- Middle fuselage of a 5.3 kg survey drone. It joins the wings and houses electronics that are reached from above.
- Datum, mm: x from the centreline, y aft, z up from the thrust line.
- Fuselage joints: y = −91 (140 × 140 outline) and y = 288 (119 × 120). Each takes a bonded ring, 9 deep.
- Wing roots: x = ±125, chord 298 from y = −26, 42 thick.
- Wing tubes: 15.9 diameter, right through at y = 95, z = 11; 8 diameter at y = 180, z = 9, reaching in to x = ±80.
- Wing tongues: 24 wide at y = 15, z = −6 to 4, reaching in to x = ±92; M3 bolt at x = ±101.
- Wing leads pass with their plugs.
- Equipment tray: underside z = −78; M3 at x = ±25, y = −45 and 164.
- Belly load: 0.3 kg on four M3, 30.5 square, centred at y = 85.
- Hatch opening: y = −76 to 208, 100 wide, 80 at the rear; M3 on the centreline at y = −60 (seat z = 22) and y = 190 (seat z = 19).
- Antenna base: 8 × 14, at x = −105, y = 75.
- Lift: 104 N at x = ±450. Three a year.

Three a year won't pay for a mould, so this is sintered PA12, built standing on its front joint. Loose powder is emptied out afterwards, through the open ends and the top opening.

The general wall is 0.9 mm. Around the top opening it grows to 2.4 mm, which leaves room for a rebate that the hatch lies in.

The whole fuselage hangs from the through-tube. A 0.8 mm sleeve surrounds the tube from root to root. Webs and knees of 1.4 mm lead its load into the side walls, since the sleeve alone would load the thin skin at a point.

The wing stubs flare into the body and end in 1.5 mm ribs. Two of the three windows in each rib pass leads and plugs, and all three let powder out. Each wing bolt has a head seat above the tongue's slot and a threaded insert below it.

Cross frames carry the tray's bosses. Two more frames, 1.2 mm thick, stand over the four belly inserts and spread the equipment's load.

The model, in CadQuery:

```python
"""Centre section."""

import math
import cadquery as cq

WALL = 0.9  # fuselage
WEB = 0.8
EDGE = 1.2  # thickness of trailing edges
FIT = 0.3  # play of tubes and spigots in their seats
END_PLAY = 0.4  # at each end of a tube that is shut in
LEAD_IN = 0.4
M3_CLEAR = 3.4
HEAD_CLEAR = 6.4
INSERT_D = 4
INSERT_L = 5
POD = [
    (-472, 0, -57, -57, -57, 2, 2),
    (-468, 13, -72, -39, -56, 2, 2),
    (-454, 27, -86, -18, -53, 2.1, 2.1),
    (-430, 40, -97, -3, -51, 2.2, 2.2),
    (-390, 53, -105, 10, -49, 2.3, 2.3),
    (-330, 63, -110, 19, -47, 2.4, 2.5),
    (-260, 68, -112, 24, -45, 2.4, 2.6),
    (-180, 70, -112, 27, -43, 2.4, 2.6),
    (-50, 70, -109, 31, -41, 2.5, 2.6),
    (100, 68, -104, 29, -39, 3.3, 2.6),
    (230, 63, -98, 26, -37, 3, 2.6),
    (360, 55, -91, 23, -34, 2.6, 2.5),
    (460, 47, -83, 21, -31, 2.4, 2.4),
    (580, 37, -68, 18, -27, 2.3, 2.3),
    (700, 27, -50, 14, -23, 2.3, 2.3),
    (780, 20, -41, 10, -21, 2.3, 2.3),
    (840, 13, -36, 2, -20, 2.2, 2.2),
    (862, 6, -31, -10, -21, 2, 2),
]
JOINTS = (-91, 288, 520)  # where the sections meet
FORMER_REACH = 9
FORMER_SEAT, SHOULDER = 1, 1.2  # wall of the sections round it, and the shoulder that it stops on
HATCH_PLAN = [(50, -76, 36), (50, 40, 100), (40, 100, 100), (40, 208, 24)]  # x, y, corner radius
LEDGE, LEDGE_WALL, SEAM = 5, 2.4, 0.3  # the rebate that the covers lie in
HATCH_SCREW, HATCH_KNOB = (-60, 22), (190, 19)  # y, seat
DIPOLE = (-105, 76, 23.5)
WING = [(125, -26, -9, 272, -3, 42, 11), (880, 71, 13, 272, 17, 24, 7)]
WING_ROOT = [(42, -72, -17, 280, -10, 60, 7), (52, -67, -16, 279, -8, 59, 7), (62, -57, -14, 277, -6, 55, 8), (72, -42, -12, 275, -5, 49, 9), (82, -35, -11, 274, -5, 46, 10), (103, -29, -10, 273, -4, 43, 11), WING[0]]
ROOT = WING[0][0]
PANEL_JOINT = 669
RIB = 1.5  # closed ends
ROOT_WINDOWS = [(57, 3, 44, 26), (138, 4, 58, 22), (207, 2, 32, 10)]  # y, z, length, height; the wing's leads and plugs pass through


class Tube:
    def __init__(self, y, z, d, bore, start, end):
        self.y, self.z, self.d, self.bore, self.start, self.end = y, z, d, bore, start, end


MAIN_SPAR = Tube(95, 11, 18, 16, ROOT + RIB, PANEL_JOINT - 5)
JOINER = Tube(MAIN_SPAR.y, MAIN_SPAR.z, 15.9, 14, -300, 300)
REAR_SPAR = Tube(180, 9, 8, 6, 80, 480)
KNEE, KNEE_T = [(71, 2), (61, -26), (71, -76)], 1.4  # x, z; leads the joiner's web into the fuselage's side
WING_BOLT, WING_BOLT_SEAT = (101, 15), 10  # x, y; z
WING_NUT_Z = -18  # the bolt's insert, set from below
TONGUE = (92, 24, -6, 4)  # inner end, width, bottom, top
TRAY_T = 3
AVIONICS_TRAY = (-76, 270, 48, 42, -75)
AVIONICS_TRAY_SCREWS = [(s * 25, y) for y in (-45, 164) for s in (1, -1)]
PAYLOAD, PAYLOAD_PITCH = (0, 85, -106), 30.5  # hardpoint under the balance point: four M3 on the 30.5 mm equipment square
PAYLOAD_SCREWS = [(x * PAYLOAD_PITCH / 2, PAYLOAD[1] + y * PAYLOAD_PITCH / 2, PAYLOAD[2]) for x in (1, -1) for y in (1, -1)]
UP, DOWN, LEFT, AFT = (cq.Vector(*v) for v in ((0, 0, 1), (0, 0, -1), (1, 0, 0), (0, 1, 0)))


def group(*shapes):
    return cq.Workplane().newObject(shapes)


def brick(x0, x1, y0, y1, z0, z1):
    (x0, x1), (y0, y1), (z0, z1) = sorted((x0, x1)), sorted((y0, y1)), sorted((z0, z1))
    return cq.Solid.makeBox(x1 - x0, y1 - y0, z1 - z0, cq.Vector(x0, y0, z0))


def peg(a, b, d):
    way = cq.Vector(b) - cq.Vector(a)
    return cq.Solid.makeCylinder(d / 2, way.Length, cq.Vector(a), way)


def bore(mouth, floor, d):
    """A hole with a lead-in at its mouth."""
    way = (floor - mouth).normalized()
    lead_in = cq.Solid.makeCone(d / 2 + LEAD_IN + 0.1, d / 2 - 0.1, LEAD_IN + 0.2, mouth - way * 0.1, way)
    return peg(mouth, floor, d).fuse(lead_in).clean()


def window(x0, x1, y, z, long, high):
    """A slot with round ends through a rib."""
    return cq.Workplane("YZ", origin=(x0, 0, 0)).center(y, z).slot2D(long, high).extrude(x1 - x0).val()


def insert_hole(mouth, way, depth=INSERT_L + 1.5):
    return peg(mouth, cq.Vector(mouth) + way * depth, INSERT_D)


def between(rows, run, s):
    """The row at s, on curves through rows that stand at the places run. They never overshoot a row."""
    k = max(i for i in range(len(rows) - 1) if run[i] <= s)
    step, sizes = run[k + 1] - run[k], []
    t = (s - run[k]) / step
    for column in zip(*rows):
        rates = [(b - a) / (q - p) for a, b, p, q in zip(column, column[1:], run, run[1:])]
        slopes = [rates[0], *(2 * a * b / (a + b) if a * b > 0 else 0 for a, b in zip(rates, rates[1:])), rates[-1]]
        sizes.append((1 + 2 * t) * (1 - t) ** 2 * column[k] + t * t * (3 - 2 * t) * column[k + 1] + t * (1 - t) * step * ((1 - t) * slopes[k] - t * slopes[k + 1]))
    return sizes


def pod_row(y):
    """The fuselage's sizes at y, on a curve that rounds the nose."""
    return between(POD, [math.sqrt(row[0] - POD[0][0]) for row in POD], math.sqrt(y - POD[0][0]))[1:]


def pod_section(y, wall, moved_to=None, within=None):
    """The fuselage's outline at y, less a wall, and no larger than at the station within."""
    (half, belly, back, widest, above, below), other = pod_row(y), pod_row(within or y)
    half, belly, back = min(half, other[0]), max(belly, other[1]), min(back, other[2])
    inset = [wall * math.hypot(1, b - a) for a, b in zip(pod_row(y - 0.5), pod_row(y + 0.5))]
    points = []
    for k in range(24):
        s, c = math.sin((k + 0.5) * math.pi / 12), -math.cos((k + 0.5) * math.pi / 12)
        high, n = (back - widest - inset[2], above) if c > 0 else (widest - belly - inset[1], below)
        r = (abs(s) ** n + abs(c) ** n) ** (-1 / n)
        points.append(cq.Vector((half - inset[0]) * r * s, moved_to or y, widest + high * r * c))
    return cq.Wire.assembleEdges([cq.Edge.makeSpline(points, periodic=True, parameters=list(range(25)))])


def pod(y0, y1, wall=0):
    """The fuselage between two stations; with a wall, the room inside it."""
    a, b = ((y - POD[0][0]) ** 0.7 for y in (y0, y1))  # the sections lie closer toward the nose
    count = max(12, round((b - a) * 0.4))
    return cq.Solid.makeLoft([pod_section(POD[0][0] + (a + (b - a) * k / count) ** (1 / 0.7), wall) for k in range(count + 1)])


def lap_section(y, way, wall, past=0):
    """The outline at the end of a former, aft (way 1) or ahead of the joint at y. It passes the mouth at y."""
    far = y + way * FORMER_REACH
    return pod_section(far, wall, far + way * past, within=y)


def former_seat(y, way):
    """The room for a former in the section that lies that way from the joint at y, and the throat of its shoulder."""
    throat = cq.Solid.extrudeLinear(lap_section(y, way, FORMER_SEAT + SHOULDER, -0.5), [], AFT * (way * (SHOULDER + 1.5)))
    return [cq.Solid.makeLoft([pod_section(y, FORMER_SEAT, y - way * 0.2), lap_section(y, way, FORMER_SEAT, 0.1)], True), throat]


def behind_seat(y, way):
    return y + way * (FORMER_REACH + SHOULDER + 0.3)


def hatch_opening(grow):
    """All that lies above the hatch's outline."""
    outline = HATCH_PLAN + [(-x, y, r) for x, y, r in HATCH_PLAN[::-1]]
    points = [cq.Vector(x, y, 1) for x, y, _ in outline]
    corners = []
    for before, p, after, (_, _, r) in zip(points[-1:] + points[:-1], points, points[1:] + points[:1], outline):
        a, b = (p - before).normalized(), (after - p).normalized()
        turn = math.copysign(1, a.cross(b).z)  # -1 where the outline is hollow
        corners.append((p + (a + b).cross(UP) * (grow / (1 + a.dot(b))), r + turn * grow))
    plan = cq.Wire.makePolygon([p for p, _ in corners], close=True)
    for p, r in corners:
        plan = plan.fillet2D(r, [v for v in plan.Vertices() if (v.Center() - p).Length < 0.01])
    return cq.Solid.extrudeLinear(plan, [], UP * 50)


def floor_frames(tray, screws):
    """Cross frames under a tray, with a boss for each of its screws."""
    top = tray[4] - TRAY_T
    frames = [brick(-80, 80, y - 0.7, y + 0.7, -130, top).cut(peg((0, y - 2, top - 2), (0, y + 2, top - 2), 16)) for y in sorted({y for _, y in screws})]
    return frames + [peg((x, y, -130), (x, y, top), 8) for x, y in screws]


def joiner_knees():
    """The fuselage hangs from the wing joiner by these."""
    knee = cq.Workplane("XZ", origin=(0, JOINER.y, 0)).polyline(KNEE).close().extrude(KNEE_T / 2, both=True).val()
    return [knee, knee.mirror("YZ")]


def cover_tab(y, seat, root):
    """A tab under a cover's screw, hung from the roof at y = root."""
    way = math.copysign(1, root - y)
    return brick(-6, 6, y - way * 6, root, seat - 6, seat).fuse(brick(-6, 6, root - way * 8, root, seat - 1, 45)).clean()


def contour(row, u, side):
    """The point at the share u of the chord: side 1 on top, -1 below, 0 on the camber line (NACA four-digit form)."""
    s, y0, z0, y1, z1, thick, camber = row
    half = 5 * thick * (0.2969 * u**0.5 - 0.126 * u - 0.3516 * u**2 + 0.2843 * u**3 - 0.1036 * u**4) + u * EDGE / 2
    bow = camber * (1 - ((u - 0.4) / (0.4 if u < 0.4 else 0.6)) ** 2)
    return cq.Vector(s, y0 + (y1 - y0) * u, z0 + (z1 - z0) * u + bow + side * half)


def aerofoil(row, wall=0, end=1):
    """The outline of a surface as far aft as the share end of its chord, less a wall."""
    shares = [end * (1 - math.cos(math.pi * k / 24)) for k in range(13)]
    points = [contour(row, shares[abs(k)], math.copysign(1, -k)) for k in range(-12, 13)]
    ways = [(b - a).normalized() for a, b in zip(points[:1] + points, points[1:] + points[-1:])]
    points = [p + LEFT.cross(w) * wall for p, w in zip(points, ways)]
    return cq.Wire.assembleEdges([cq.Edge.makeSpline(points, parameters=list(range(25))), cq.Edge.makeLine(points[-1], points[0])])


def lofted(rows, wall=0, end=1):
    return cq.Solid.makeLoft([aerofoil(row, wall, end) for row in rows], len(rows) == 2)


def evened(rows, count=14):
    """The rows of a tip or a root at even steps along it."""
    run = [0]
    for a, b in zip(rows, rows[1:]):
        run.append(run[-1] + math.hypot(b[0] - a[0], (b[1] - a[1]) / 3))
    return [between(rows, run, run[-1] * k / count) for k in range(count + 1)]


def on_tube(tube, s):
    return cq.Vector(s, tube.y, tube.z)


def sleeve(tube, s0, s1):
    return peg(on_tube(tube, s0), on_tube(tube, s1), tube.d + FIT + 2 * WEB)


def seat(tube, mouth, floor):
    return bore(on_tube(tube, mouth), on_tube(tube, floor), tube.d + FIT)


start, end = JOINTS[:2]
bolt_x, bolt_y = WING_BOLT
tongue_x, tongue_w, tongue_low, tongue_top = TONGUE
stub_rows = evened(WING_ROOT)
stub = lofted(stub_rows)
inner_rows = [(x, y + 1, *rest) for x, y, *rest in stub_rows]  # the wall stays whole where the root flares
stub_room = lofted(inner_rows, WALL + 0.1, 0.96).intersect(brick(46, ROOT - RIB, -100, 300, -60, 60)).cut(
    brick(tongue_x - 3, ROOT, bolt_y - tongue_w / 2 - 2, bolt_y + tongue_w / 2 + 2, tongue_low - 2, tongue_top + 2),
    peg((bolt_x, bolt_y, -50), (bolt_x, bolt_y, 50), 10),
    sleeve(REAR_SPAR, REAR_SPAR.start - 3, ROOT),
    *(brick(70, ROOT, tube.y - KNEE_T / 2, tube.y + KNEE_T / 2, -60, 60) for tube in (JOINER, REAR_SPAR)),
).clean()
tabs = [cover_tab(*HATCH_SCREW, HATCH_PLAN[0][1] - 5), cover_tab(*HATCH_KNOB, HATCH_PLAN[-1][1] + 5), sleeve(JOINER, -ROOT, ROOT)]
room = (
    cq.Workplane(obj=pod(behind_seat(start, 1), behind_seat(end, -1), WALL))
    .union(group(stub_room, stub_room.mirror("YZ")))
    .cut(group(hatch_opening(LEDGE)))
    .union(group(pod(start + 4, end - 40, LEDGE_WALL)))
    .cut(group(*tabs, *floor_frames(AVIONICS_TRAY, AVIONICS_TRAY_SCREWS), brick(-6, 6, -10, 8, -1.5, 10).translate(cq.Vector(*DIPOLE))))
    .cut(group(*(brick(-80, 80, y - 0.6, y + 0.6, -130, z + 14) for x, y, z in PAYLOAD_SCREWS if x > 0)))  # frames over the hardpoint
    .cut(group(*joiner_knees()))
)
root_holes = [
    seat(REAR_SPAR, ROOT, REAR_SPAR.start - END_PLAY),
    brick(tongue_x - 1, ROOT + 1, bolt_y - tongue_w / 2 - SEAM, bolt_y + tongue_w / 2 + SEAM, tongue_low - 0.2, tongue_top + 0.2),
    *(window(ROOT - RIB - 0.5, ROOT + 1, *sizes) for sizes in ROOT_WINDOWS),
    peg((bolt_x, bolt_y, -50), (bolt_x, bolt_y, 50), M3_CLEAR),
    peg((bolt_x, bolt_y, WING_BOLT_SEAT), (bolt_x, bolt_y, 50), HEAD_CLEAR),
    peg((bolt_x, bolt_y, -50), (bolt_x, bolt_y, WING_NUT_Z + INSERT_L), INSERT_D),
]
centre = (
    cq.Workplane(obj=pod(start, end))
    .union(group(stub, stub.mirror("YZ")))
    .cut(group(*room.vals(), *former_seat(start, 1), *former_seat(end, -1)))
    .union(group(*(peg(p, cq.Vector(p) + UP * 8, 8) for p in PAYLOAD_SCREWS)))
    .cut(group(hatch_opening(0).cut(pod(start + 2, end - 30, WALL + SEAM))))
    .cut(group(hatch_opening(-LEDGE).cut(*tabs)))
    .cut(group(seat(JOINER, ROOT, -ROOT - 1)))
    .cut(group(*root_holes, *(hole.mirror("YZ") for hole in root_holes)))
    .cut(group(brick(-4.2, 4.2, -8.2, 6.2, 0, 10).translate(cq.Vector(*DIPOLE)), peg(DIPOLE, cq.Vector(DIPOLE) + DOWN * 3, 4)))
    .cut(group(
        *(insert_hole((0, y, z), DOWN) for y, z in (HATCH_SCREW, HATCH_KNOB)),
        *(insert_hole((x, y, AVIONICS_TRAY[4] - TRAY_T), DOWN) for x, y in AVIONICS_TRAY_SCREWS),
        *(insert_hole(p, UP) for p in PAYLOAD_SCREWS),
    ))
)

result = centre
```
